- Purpose: the inner layer of a display figure's left foot, under the corner of its sheet-metal body.
- Datum: bottom of the heel; lengths run forward, heights up from the sole.
- It stands on a flat board and lies against a foot layer 166 mm long with its instep at height 70.
- Two 3.5 x 50 mm countersunk wood screws pass through this block and that layer, also 19 mm thick, and bite in a third layer beyond it, at (12, 13) and (145, 51). Their heads must lie flush.
- The wall of the body, 1.2 mm thick, ends at height 72 directly above the face next to that layer. It covers the first 100 mm from the heel.
- The leg's bolts are adjusted by up to 2 mm so that the soles lie flat, and the block must not prevent this. If the bolts slacken, it must catch the wall under 100 N.
- Needed: one a year.

A plain block does this job: 160 x 70 x 19 mm, routed from pine so that profile and holes come from one setting.

Its height is the main choice. At 70 mm it stops 2 mm under the wall, so the body is clear while the soles are set level. If the bolts slip, the wall drops those 2 mm and lands on the block. The contact is 1.2 mm wide and 100 mm long, so 100 N gives 100 / 120 = 0.8 MPa, which pine carries.

The 70 mm also lines up with the neighbouring instep. The block is 6 mm shorter than that layer at the toe.

Two 3.9 mm holes clear the 3.5 mm screws, and 7.2 mm countersinks take their heads flush.

The part in build123d (millimetres):

```python
"""Left foot block. It stands just clear of the torso, so that the soles can be set level; it catches the wall if the hip bolts slacken."""

from build123d import *

CLEAR = {2.9: 3.2, 3.5: 3.9, 4: 4.5, 5: 5.5}
SINK = {3.5: 7.2, 4: 8.2}
PINE = 19
FOOT_L = 160
LEFT_INSTEP = 70
LEFT_BLOCK = [(0, 0, 1), (FOOT_L, 0, 1), (FOOT_L, LEFT_INSTEP, 2), (0, LEFT_INSTEP, 1)]
LEFT_LEG_SCREWS = [(12, 13), (145, 51)]


def outline(corners, plane=Plane.XY):
    """A closed outline through (u, v, radius) corners."""
    with BuildSketch(plane) as shape:
        with BuildLine():
            FilletPolyline([c[:2] for c in corners], radius=[c[2] for c in corners], close=True)
        make_face()
    return shape.sketch


with BuildPart() as block:
    extrude(outline(LEFT_BLOCK), PINE)
    with Locations(*[(*p, PINE) for p in LEFT_LEG_SCREWS]):
        CounterSinkHole(CLEAR[3.5] / 2, SINK[3.5] / 2, PINE, 90)

result = block.part
```
